In a robot joint, a thin gear cup is clamped against a torque sensor. This part does the clamping from inside the cup, centres both, and holds a tube through the middle. Heights in mm from the cup's clamped face, forward positive.

- Cup boss: bore 19, outside 31, heights 0–3. Sensor hub: bore 19, heights 3.1–6.1. Both within 0.01 of one axis. A friction shim, bore 19.2, fills the 0.1 between cup and sensor.
- Nine M3 screws into the sensor, 2.8 kN each, radius 12.5, at 24, 60, 96° and every 120° on. Heads 5.5 across.
- Tube: 14.98 outside, flats at 78° and 198°. It must be locked and released with a key that reaches in radially at height 5.1. The sensor hub has a 2.5 wide slot for the key at each of these angles, open from height 3.9 forward.
- A 2.5 wide ribbon leaves the tube's groove at 318°, above 6.1.
- A lip seal for an 18 mm land turns round this part at up to 4,040 rpm, its lip at -15.4. It is pushed on blind.
- Grease inside the cup. Quantity: 1,000 yearly.

One turned piece of 42CrMo4 does all three jobs, so cup, sensor, tube and seal share an axis. The neck is 18.99 mm, 0.01 under the two bores, and runs through both. The clamping flange is 31 mm across, like the cup's boss, and 2 mm thick. Each screw head presses on it with 2,800 / 14.7 = 190 MPa, which this steel bears easily.

The seal's lip rubs at pi x 0.018 x 4,040 / 60 = 3.8 m/s, so the 18 mm spigot is hardened and ground. Its end tapers at 20° over 2.75 mm to spread the lip during blind assembly, and the lip then runs 0.8 mm or more past the taper.

The 15 mm bore guides the tube over the whole 26.1 mm length. Two M2 set screws through the neck at 78° and 198° lock it on its flats. A 3 mm notch in the neck's end lets the ribbon out.

The model, in build123d:

```python
"""Spline flange. Clamps the flexspline to the sensor. Its neck centres both and holds the wire tube; its spigot is the nose seal's land."""

from math import cos, radians, sin, tan
from build123d import *

COLLAR_D = 80
EDGE = 0.3
CLOSE = 0.01
CLEAR = {2: 2.4, 2.5: 2.7, 3: 3.4}
THIRDS = (0, 120, 240)
TUBE_BEARING = (15, 21, 4)
NOTCH_R = 1.6
FRONT_BEARING = (30, 37, 4)
Z_FRONT_BEARING = 36.8
NOSE_ROOM = (19, 2.3)
CAM_FLANGE_T = 1.3
NOSE_SEAL = (18, 24, 3)
Z_RETAINER = Z_FRONT_BEARING + FRONT_BEARING[2]
WAVE_W = 6.2
FLEX_L = 23.7
FLEX_BOSS = (19, 31, 3)
Z_CAM = Z_RETAINER + CAM_FLANGE_T
Z_FLEX = Z_CAM - 0.2
Z_CAM_TOP = Z_CAM + WAVE_W
NOSE_CONE = (2.75, 20)
HUB_R = 12.5
HUB_M = 3
HUB_SCREWS = [a + s for a in THIRDS for s in (24, 60, 96)]
CLAMP_T = 2
Z_SET = 67.7
SET_ANGLES = (78, 198)
Z_NECK = 69.6
GROOVE_AT = 318
GROOVE_W = 3
Z_SPIGOT = Z_CAM_TOP - NOSE_SEAL[2] - NOSE_ROOM[1] + 0.5
Z_CLAMP = Z_FLEX + FLEX_L - FLEX_BOSS[2]


def polar(r, angle, *z):
    return (r * cos(radians(angle)), r * sin(radians(angle)), *z)


def around(r, angles, z=0):
    return [polar(r, a, z) for a in angles]


def section(*points):
    """Half section through (radius, height); a third figure breaks that corner, a negative one rounds it."""
    with BuildSketch(Plane.XZ) as half:
        Polygon(*[p[:2] for p in points], align=None)
        for r, z, size in [p for p in points if len(p) == 3]:
            corner = half.vertices().sort_by_distance((r, z, 0))[0]
            chamfer(corner, size) if size > 0 else fillet(corner, -size)
    return half.sketch


def notch(angle, inner, width, radius=NOTCH_R):
    """A notch from the rim inward."""
    length = COLLAR_D / 2 - inner
    with BuildSketch() as plan:
        with PolarLocations(inner + length / 2, 1, angle):
            RectangleRounded(length, width, radius)
    return plan.sketch


def spline_flange_section():
    z = lambda height: height - Z_CLAMP
    bore, spigot, neck, rim, (cone, angle) = TUBE_BEARING[0] / 2, NOSE_SEAL[0] / 2, (FLEX_BOSS[0] - CLOSE) / 2, FLEX_BOSS[1] / 2, NOSE_CONE
    return section((bore, z(Z_SPIGOT), 0.2), (spigot - cone * tan(radians(angle)), z(Z_SPIGOT)), (spigot, z(Z_SPIGOT) + cone), (spigot, -CLAMP_T), (rim, -CLAMP_T, 0.2), (rim, 0, EDGE),
                   (neck, 0), (neck, z(Z_NECK), EDGE), (bore, z(Z_NECK)))


with BuildPart() as flange:
    revolve(spline_flange_section(), Axis.Z)
    with Locations(*around(HUB_R, HUB_SCREWS)):
        Hole(CLEAR[HUB_M] / 2)
    for angle in SET_ANGLES:
        with BuildSketch(Plane((0, 0, Z_SET - Z_CLAMP), z_dir=polar(1, angle, 0))):
            Circle(2 / 2)
        extrude(amount=HUB_R, mode=Mode.SUBTRACT)
    with BuildSketch(Plane.XY.offset(Z_SET - Z_CLAMP)):  # the ribbon's way out
        add(notch(GROOVE_AT, 0, GROOVE_W, 1))
    extrude(amount=Z_NECK - Z_SET, mode=Mode.SUBTRACT)

result = flange.part
```
